At the tail of a survey drone a bulkhead closes the body and carries the cruise motor, whose propeller pushes forward with up to 40 N and reacts 1.1 N m. Heights are from the ground and widths from the centreline: the motor's axis is at 210 mm, its mounting plate reaches 19 mm above that and has M3 screws at ±27 mm, height 200, and ±12 mm, height 181; two side members end in upright tabs 3 mm thick and 20 mm high at ±67.5 mm, height 182. The body's flat tail is 186 mm wide and runs from about 153 to 215 mm high, with a 60 mm wide ridge up to 230 mm in the middle; warm air has to leave through the bulkhead, as do three 3.5 mm motor leads and a thin signal lead. Thirty a year are wanted, for outdoor use.

The thrust presses the motor's plate onto the bulkhead, which spans the 135 mm between the side members. In the middle that makes 40 x 135 / 4 = 1,350 N mm. On a 4 mm plate about 60 mm high it is some 8 MPa, which plywood bears easily, so I laser-cut it from 4 mm plywood and paint it against damp.

The outline follows the tail, with its upper edge 2.5 mm proud of the skin beside the ridge. The motor sits high, so a round boss of 22 mm radius rises above that edge, covers most of the ridge's end and backs the top of the mounting plate.

Four 4.3 mm holes take blind nuts, so that nobody has to hold a nut inside the body. Two slots of 3.2 x 20.2 mm receive the tabs. Between the screws and those slots lie two rounded openings, 30 x 20 mm each. Both let air out, and the right one also passes the motor's leads.

The part in OpenSCAD (millimetres):

```openscad
// Firewall, drawn flat: x runs from the centreline to the aircraft's left, y is the height from the ground and z points forward.

$fn = 96;
eps = 0.01;

PART_Z = 184;  // the body's chord plane, where its two shells meet
PLY = 3;
// x, nose, tail, top, crest, tail top, bottom, keel, tail bottom, ridge
BODY_ROWS = [
    [0, -277, 347, 62, 70, 32, 76, 70, 30, 14],
    [12, -277, 347, 62, 70, 32, 76, 70, 30, 11],
    [30, -273, 347, 59, 70, 30, 75, 70, 30, 1],
    [55, -259, 347, 51, 72, 24, 72, 72, 28, 0],
    [70, -238, 347, 45, 75, 20, 68, 75, 25, 0],
    [85, -201, 347, 40, 80, 16, 59, 80, 20, 0],
    [100, -149, 347, 37, 85, 13, 46, 85, 14, 0],
    [115, -95, 348, 35, 92, 8, 33, 92, 8, 0],
];
TAIL_Y = 345;  // the flat that carries the firewall
TAIL_W = 186;
RAIL_X = 66;
TAB_L = 20;
TAB_PLAY = 0.2;
FIREWALL_T = 4;
FIREWALL_TAB_Z = 182;
FIREWALL_BOSS_R = 22;
PUSHER_Z = 210;
MOUNT_SCREWS = [for (p = [[27, 10], [12, 29]], s = [1, -1]) [s * p[0], p[1]]];
BLIND_NUT_HOLE = 4.3;
BOTH = [1, -1];
AIR_SLOT = [30, 20];
AIR_SLOT_AT = [44, 179];
CURVE_STEPS = 12;  // facets between two points of a curve

// The curve from a to b over a length h, leaving at rate p and arriving at rate q
function hermite(a, b, p, q, h, t) =
    (1 + 2 * t) * (1 - t) ^ 2 * a + t * (1 - t) ^ 2 * h * p
    + t * t * (3 - 2 * t) * b + t * t * (t - 1) * h * q;

function row_rate(rows, k) = (rows[k + 1] - rows[k]) / (rows[k + 1][0] - rows[k][0]);

function row_slope(rows, k) =
    k == 0 ? row_rate(rows, 0) :
    let (a = row_rate(rows, k - 1), b = row_rate(rows, k))
    [for (i = [0 : len(a) - 1]) a[i] * b[i] > 0 ? 2 * a[i] * b[i] / (a[i] + b[i]) : 0];

// The row at x, on curves that pass through the given rows and never overshoot them.
function read(rows, x) =
    let (
        k = len([for (r = rows) if (x >= r[0]) r]) - 1,
        h = rows[k + 1][0] - rows[k][0]
    )
    hermite(rows[k], rows[k + 1], row_slope(rows, k), row_slope(rows, k + 1), h, (x - rows[k][0]) / h);

// How far the reflexed section stands from its chord, above (side 1) or below (-1), aft of its peak.
function depth(x, y, side) =
    let (
        row = read(BODY_ROWS, abs(x)),
        tail = row[2],
        i = side > 0 ? 3 : 6,
        full = row[i],
        peak = row[i + 1],
        end = row[i + 2],
        ridge = row[9],
        t = (y - peak) / (tail - peak)
    )
    side > 0
        ? end + (full - end) * (1 - 2.1 * t ^ 2 + 1.1 * t ^ 3) + ridge * t ^ 4
        : end + (full - end) * (1 - t ^ 2.2);

function skin_z(x, y, side) = PART_Z + side * depth(x, y, side);

// Tangent at a of the cubic through four points
function end_tangent(a, b, c, d) =
    let (
        h0 = norm(b - a), h1 = norm(c - b), h2 = norm(d - c),
        r0 = (b - a) / h0, r1 = (c - b) / h1, r2 = (d - c) / h2,
        e0 = (r1 - r0) / (h0 + h1),
        e1 = (r2 - r1) / (h1 + h2)
    )
    r0 - h0 * e0 + h0 * (h0 + h1) * (e1 - e0) / (h0 + h1 + h2);

// Settles the inner tangents until the curvature runs on through every point
function settle(p, m, rounds = 40) =
    rounds == 0 ? m :
    let (n = len(p) - 1)
    settle(p, [for (i = [0 : n])
        i == 0 || i == n ? m[i] :
        let (
            g = norm(p[i] - p[i - 1]),
            h = norm(p[i + 1] - p[i])
        )
        (h * (3 * (p[i] - p[i - 1]) / g - m[i - 1]) + g * (3 * (p[i + 1] - p[i]) / h - m[i + 1])) / (2 * (g + h))
    ], rounds - 1);

// A smooth curve through the points p
function spline(p) =
    let (
        n = len(p) - 1,
        first = end_tangent(p[0], p[1], p[2], p[3]),
        last = -end_tangent(p[n], p[n - 1], p[n - 2], p[n - 3]),
        m = settle(p, [for (i = [0 : n]) i == 0 ? first : i == n ? last : [1, 0]])
    )
    [
        for (i = [0 : n - 1], j = [0 : CURVE_STEPS - 1])
            hermite(p[i], p[i + 1], m[i], m[i + 1], norm(p[i + 1] - p[i]), j / CURVE_STEPS),
        p[n]
    ];

module slot(size) {
    hull()
        for (s = BOTH)
            translate([s * (size[0] - size[1]) / 2, 0])
                circle(d = size[1]);
}

module board_of(thickness = PLY) {
    linear_extrude(thickness, center = true)
        children();
}

xs = [for (k = [0 : 12]) TAIL_W * (k / 12 - 0.5)];
top = spline([for (x = xs) [x, skin_z(max(abs(x), 31), TAIL_Y, 1) + 2.5]]);
bottom = spline([for (x = xs) [x, skin_z(x, TAIL_Y, -1)]]);

module wall() {
    difference() {
        union() {
            polygon(concat(bottom, [for (i = [len(top) - 1 : -1 : 0]) top[i]]));
            translate([0, PUSHER_Z])
                circle(FIREWALL_BOSS_R);
        }
        for (p = MOUNT_SCREWS)
            translate([p[0], PUSHER_Z - p[1]])
                circle(d = BLIND_NUT_HOLE);
        for (s = BOTH)
            translate([s * (RAIL_X + PLY / 2), FIREWALL_TAB_Z])
                square([PLY + TAB_PLAY, TAB_L + TAB_PLAY], center = true);
        // cooling air leaves here; the pusher's leads pass the right one
        for (s = BOTH)
            translate([s * AIR_SLOT_AT[0], AIR_SLOT_AT[1]])
                slot(AIR_SLOT);
    }
}

board_of(FIREWALL_T)
    wall();
```
